Job: keep an earthed steel sleeve from touching a live bar in a vacuum chamber. The bar carries up to 600 V at 40 kHz in thin gas, some 1,400 V before the glow lights, and gets warm.

Distances are from the chamber's back wall, along the sleeve's axis. The bar lies between 8 and 14 and has a hole of 10.5. The sleeve stands on the wall and takes a screw's load. It is 6 in diameter and widens to a 12 mm flange at 17.1. That flange keeps your part in place but must not squeeze it. Between wall and bar is an insulating pad with a 12 mm hole.

There are four in each machine, 800 a year. They go in from the front, over the bar, before the sleeve.

A shouldered bushing covers the sleeve both inside the bar and behind it. PTFE is the choice for voltage, heat and vacuum, and since the steel sleeve takes the screw's load, its creep does no harm. It is turned from rod in one chucking.

The shank is 10 across, for the bar's 10.5 hole, and bored 6.2 for the sleeve, which leaves a wall of 1.9. It runs back 13.5 from the bar's front face and ends 0.5 off the wall, so almost no bare steel faces the bar through the gap.

The collar is 3 thick and reaches 17, just under the flange at 17.1: held, but free. At 18 across it stands 3 beyond the flange all round, so a discharge along the surface has 6 mm to cover from bar to steel. A 0.5 chamfer leads the shank in.

The model, in FreeCAD:

```python
"""Bus bushing. Keeps an earthed sleeve off the bus bar.

z = 0 is the bar's front face, 14 from the chamber's back wall; z points away from that wall.
"""

import FreeCAD as App
import Part
from FreeCAD import Vector

BEVEL = 0.5
SLEEVE_HOLE = 6.2
BUSHING_D = 10
BUSHING_L = 13.5
BUSHING_COLLAR_D = 18
BUSHING_COLLAR_T = 3

collar = Part.makeCylinder(BUSHING_COLLAR_D / 2, BUSHING_COLLAR_T)
barrel = Part.makeCylinder(BUSHING_D / 2, BUSHING_L, Vector(0, 0, -BUSHING_L))
part = collar.fuse(barrel).removeSplitter()

bottom = [e for e in part.Edges if abs(e.CenterOfMass.z + BUSHING_L) < 0.01]
part = part.makeChamfer(BEVEL, bottom)

hole = Part.makeCylinder(
    SLEEVE_HOLE / 2, BUSHING_L + BUSHING_COLLAR_T + 2, Vector(0, 0, -BUSHING_L - 1)
)
result = part.cut(hole)
Part.show(result)
```
